- Holds a gear motor inside a sealed, dry plastic box in a pool robot.
- Datum: the gearbox's front face, on its shaft's axis; forward is the way the shaft points.
- Gearbox: 36 mm across, with a centring boss of 22 mm and four M3 holes on a 28 mm circle, at 45° to the upright.
- Box floor: 22 mm below the axis. It has two bosses for 3.5 mm thread-forming screws, 12 mm forward and 18 mm to each side.
- The motor's shaft is coupled to another shaft in fixed bearings. The motor must be free to settle in line before it is fastened.
- Torque: 3 N m rated, 4.5 N m peak, both ways. The motor weighs 0.42 kg.
- Room: 20 mm forward, 59 mm wide, 23 mm above the axis.
- 40,000 a year.

An angle of sheet steel does the job: an upright on the gearbox's face and a foot on the floor. At 40,000 a year a progressive die pays. The box is dry, so galvanised steel is enough, 1.2 mm thick.

The upright is 48 mm wide and takes the torque in its own plane, where sheet is stiff. Its 22.1 mm hole centres the gearbox, and four 3.3 mm holes pass the M3 screws. At peak these carry 4.5 / (4 × 0.014) = 80 N each.

The foot runs 18 mm forward, under the shaft, where the screws can be reached from above. Their centres are 36 mm apart, so peak torque loads each with about 125 N. The holes are 4.2 mm for 3.5 mm screws, which lets the bracket shift 0.35 mm each way while the shafts line up. The bend has an inner radius of one sheet thickness.

CAD program (CadQuery, mm):

```python
"""Motor bracket. z = 0 is the box's floor, x = 0 the gearbox's face."""

import cadquery as cq

WALL = 3  # thickness of the box's floor
CLEAR = {2.9: 3.4, 3.5: 4.2, 4.2: 4.9}
DRIVE_Z = 80
BOX_Z = 55
GEAR_PCD = 28
GEAR_PILOT = 22
GEAR_CLEAR = 3.3
BRACKET_T, BRACKET_W, BRACKET_TOP, BRACKET_FOOT = 1.2, 48, 18, 18
BRACKET_HOLE_X, BRACKET_HOLE_Y = 12, 18

BOX_FLOOR = BOX_Z + WALL

t, axis = BRACKET_T, DRIVE_Z - BOX_FLOOR
section = [(0, 0), (BRACKET_FOOT, 0), (BRACKET_FOOT, t), (t, t), (t, axis + BRACKET_TOP), (0, axis + BRACKET_TOP)]

gear_holes = (
    cq.Workplane("YZ", origin=(0, 0, axis))
    .circle(GEAR_PILOT / 2 + 0.05)
    .polarArray(GEAR_PCD / 2, 45, 360, 4)
    .circle(GEAR_CLEAR / 2)
    .extrude(2 * t)
)
foot_holes = (
    cq.Workplane("XY")
    .pushPoints([(BRACKET_HOLE_X, way * BRACKET_HOLE_Y) for way in (1, -1)])
    .circle(CLEAR[3.5] / 2)
    .extrude(2 * t)
)

bracket = (
    cq.Workplane("XZ")
    .polyline(section)
    .close()
    .extrude(BRACKET_W / 2, both=True)
    .edges(cq.selectors.NearestToPointSelector((0, 0, 0)))
    .fillet(2 * t)
    .edges(cq.selectors.NearestToPointSelector((t, 0, t)))
    .fillet(t)
    .cut(gear_holes)
    .cut(foot_holes)
)

result = bracket
```
